Low in a mobile robot, one support must carry 3.5 kg of batteries and electronics and earth the inverter. It hangs under two 15 mm wide slotted bars that run along y at x = -138 and 12 mm, measured from the robot's centre. Side rails begin at y = ±220 and the rear rail at x = -230. M4 screws from above hold two battery straps at (-47, -114.5), (-47, 70.5), (-63, 90) and (-63, 170), and a 0.45 kg inverter at x = -214 and -158, y = -121 and 31. A circuit board needs M3 supports at x = -116 and -10, y = -201 and -159, and at (-85, -139) and (-38, -139). The earth stud is M4, at (-108, 66). Once the robot stands on its wheels, there is no access for spanners from below. Ten a year.

Everything stands on one level, so a flat sheet does it: 2 mm 5052-H32, laser-cut. The main strip is 165 x 401 mm, just as wide as the two bars' outer edges. A wing, 80.5 x 174 mm, reaches back under the inverter and stops 4 mm short of the rear rail.

With no spanner access below, the threads are clinched into the sheet: eight 5.4 mm holes for M4 nuts, six 4.2 mm for standoffs and one 4 mm for the stud. Clinching needs closer holes than the laser holds, so these are cut small and drilled.

Six M3 screws, three to a bar, hang the tray. They go in from below, into nuts in the bars' slots, before the wheels are fitted. A 2.2 kg battery, taken as midway between the bars on a strip 151 mm wide, gives only about 8 MPa and 0.2 mm of sag. The inverter's 4.4 N on the wing gives less than 2 MPa, so the wing needs no fold.

The sheet is anodised black, but masked at the holes, the earth lug's seat and the six screws' seats, where it has to conduct.

The part in FreeCAD (millimetres):

```python
"""Tray."""

import FreeCAD as App
import Part
from FreeCAD import Vector

M3_CLEAR = 3.4
SHEET = 2
BAR = 15
CROSS_XS = (-138, 12)
TRAY_X0, TRAY_X1, TRAY_Y0, TRAY_Y1, TRAY_CORNER = CROSS_XS[0] - BAR / 2, CROSS_XS[1] + BAR / 2, -216, 185, 4
WING_X0, WING_Y0, WING_Y1 = -226, -132, 42
TRAY_MID_X = sum(CROSS_XS) / 2
TRAY_HOLES = [(x, y) for x in CROSS_XS for y in (-195, -35, 165)]
CLINCH_HOLE = 5.4
STANDOFF_HOLE = 4.2
EARTH_AT = (-108, 66)
STUD_D = 4
LAMP_BATTERY, LAMP_BATTERY_AT = (94, 151, 65, 3), (-47, -22)  # x, y, z, corner radius, then the x and y of its middle: a 7 Ah block on its side
DRIVE_BATTERY, DRIVE_BATTERY_Y = (115, 46, 45, 11), 130  # ten sub-C cells
STRAP_GAP = 4
STRAP_HOLE = 13
INVERTER_AT = (-186, -45)
INVERTER_HOLES = [(x, y) for x in (-28, 28) for y in (-76, 76)]
CONTROLLER_Y = -170
COVER_HOLES = [(x, y) for x in (-53, 53) for y in (-31, 11)]
EDGE_HOLES = [(-22, 31), (25, 31)]


def strap_span(battery):
    """From the battery's middle to the inside of the strap's leg."""
    return battery[1] / 2 + STRAP_GAP


def strap_holes(battery):
    return [(0, s * (strap_span(battery) + STRAP_HOLE)) for s in (-1, 1)]


BATTERY_BAYS = [(LAMP_BATTERY, Vector(*LAMP_BATTERY_AT, 0)), (DRIVE_BATTERY, Vector(TRAY_MID_X, DRIVE_BATTERY_Y, 0))]
INVERTER_PLACE = Vector(*INVERTER_AT, 0)
CONTROLLER = Vector(TRAY_MID_X, CONTROLLER_Y, 0)
EARTH = Vector(*EARTH_AT, 0)
STRAP_POINTS = [bay + Vector(*hole, 0) for battery, bay in BATTERY_BAYS for hole in strap_holes(battery)]
INVERTER_POINTS = [INVERTER_PLACE + Vector(*hole, 0) for hole in INVERTER_HOLES]
STANDOFF_POINTS = [CONTROLLER + Vector(*hole, 0) for hole in COVER_HOLES + EDGE_HOLES]
CLINCH_HOLES = [(p.x, p.y, d) for points, d in ((STRAP_POINTS + INVERTER_POINTS, CLINCH_HOLE), (STANDOFF_POINTS, STANDOFF_HOLE), ([EARTH], STUD_D)) for p in points]

corners = [(TRAY_X0, TRAY_Y0), (TRAY_X1, TRAY_Y0), (TRAY_X1, TRAY_Y1), (TRAY_X0, TRAY_Y1), (TRAY_X0, WING_Y1), (WING_X0, WING_Y1), (WING_X0, WING_Y0), (TRAY_X0, WING_Y0)]
outline = Part.makePolygon([Vector(x, y, 0) for x, y in corners + corners[:1]])
tray = Part.Face(outline).extrude(Vector(0, 0, SHEET))
tray = tray.makeFillet(TRAY_CORNER, [e for e in tray.Edges if e.BoundBox.ZLength > SHEET / 2])

holes = [(x, y, M3_CLEAR) for x, y in TRAY_HOLES] + CLINCH_HOLES
tray = tray.cut([Part.makeCylinder(d / 2, SHEET + 2, Vector(x, y, -1)) for x, y, d in holes])

result = tray
Part.show(result)
```
